Wires reach a turning camera head through a capsule slip ring. Its outer half must be held still, on the head's axis, below the drive. Take that axis as the origin of x and y.

- Slip ring: a 22 mm body that points up, with a 40 mm flange below and three screw holes for M3 on a 32 mm circle. It weighs 45 g.
- Support: the end face of an aluminium post, facing down. It covers x = 20 to 28 and y = 18 to 57, and has two M3 threads at x = 24, y = 30 and 44.
- A motor beside the post ends just above that face, so this part must stay below it.
- Slip ring and its screws are fitted from below.
- Load: the slip ring's weight and slight drag. Dry, inside a sealed box.
- Sixty a year.

With 45 g to carry, a flat plate is enough. It is laser-cut from 3 mm mild steel, tapped and zinc plated, without a bend. Being flat, it stays wholly below the post's end face and so below the motor.

The outline is an L. One leg surrounds the slip ring, 56 x 44 mm, with 18 mm radii on three corners. The other is 14 mm wide and runs out under the post to y = 51, where two 3.4 mm holes take its screws.

A 22.5 mm hole lets the body through with 0.25 mm all round. The flange lies against the underside, held by three M3 screws in threads cut in the plate itself. Three millimetres give six turns of thread, plenty for this load, and save loose nuts above, where the drive leaves no room for fingers.

The model, in build123d:

```python
"""Slip plate."""

import math
from functools import cache
from build123d import *

SHEET = 3
CHEEK_X = 20
CHEEK_T = 8
SLIP_PLATE_Y = (30, 44)
SLIP_PCD = 32
CLEAR = {2: 2.4, 3: 3.4, 4: 4.5, 5: 5.5, 6: 6.6, 8: 9}


def sin(angle):
    return math.sin(math.radians(angle))


def cos(angle):
    return math.cos(math.radians(angle))


def swung(point, angle):
    return point[0] * cos(angle) - point[1] * sin(angle), point[0] * sin(angle) + point[1] * cos(angle)


def circle_of(pcd, count, start=0):
    return [swung((pcd / 2, 0), start + k * 360 / count) for k in range(count)]


def outline(*corners, on=Plane.XY):
    """A closed sketch through corners (u, v). A third number rounds that corner; a negative one chamfers it."""
    with BuildSketch(on) as sketch:
        Polygon(*[corner[:2] for corner in corners], align=None)
        for u, v, *size in corners:
            if size:
                corner = sketch.vertices().sort_by_distance((u, v, 0))[0]
                fillet(corner, size[0]) if size[0] > 0 else chamfer(corner, -size[0])
    return sketch.sketch


def half(*corners):
    """Half the section of a round piece, as (radius, z), to be revolved about z."""
    return outline(*corners, on=Plane.XZ)


def facing(point, way):
    """The place at a point whose z axis looks the given way."""
    return Plane(origin=point, z_dir=way).location


def on_face(z, points, way=1):
    return [facing((x, y, z), (0, 0, way)) for x, y in points]


@cache
def hole_shape(*section):
    with BuildPart() as shape:
        revolve(half(*section), Axis.Z)
    return shape.part


def holes(places, d, depth):
    """Plain holes, or threads that go right through, from faces that look along each place's z."""
    with Locations(*places):
        add(hole_shape((0, 0), (d / 2, 0), (d / 2, -depth), (0, -depth)), mode=Mode.SUBTRACT)


CHEEK_OUT = CHEEK_X + CHEEK_T
SLIP_PLATE_BOLTS, SLIP_RING_BOLTS = [(CHEEK_X + CHEEK_T / 2, y) for y in SLIP_PLATE_Y], circle_of(SLIP_PCD, 3, 30)


@cache
def make_slip_plate():
    with BuildPart() as plate:
        extrude(outline((-26, -22, 18), (CHEEK_OUT + 2, -22, 18), (CHEEK_OUT + 2, SLIP_PLATE_Y[1] + 7, 4), (CHEEK_X - 4, SLIP_PLATE_Y[1] + 7, 4), (CHEEK_X - 4, 22, 4), (-26, 22, 18)), -SHEET)
        holes(on_face(0, [(0, 0)]), 22.5, SHEET)
        holes(on_face(0, SLIP_PLATE_BOLTS), CLEAR[3], SHEET)
        holes(on_face(0, SLIP_RING_BOLTS), 3, SHEET)
    return plate.part


result = make_slip_plate()
```
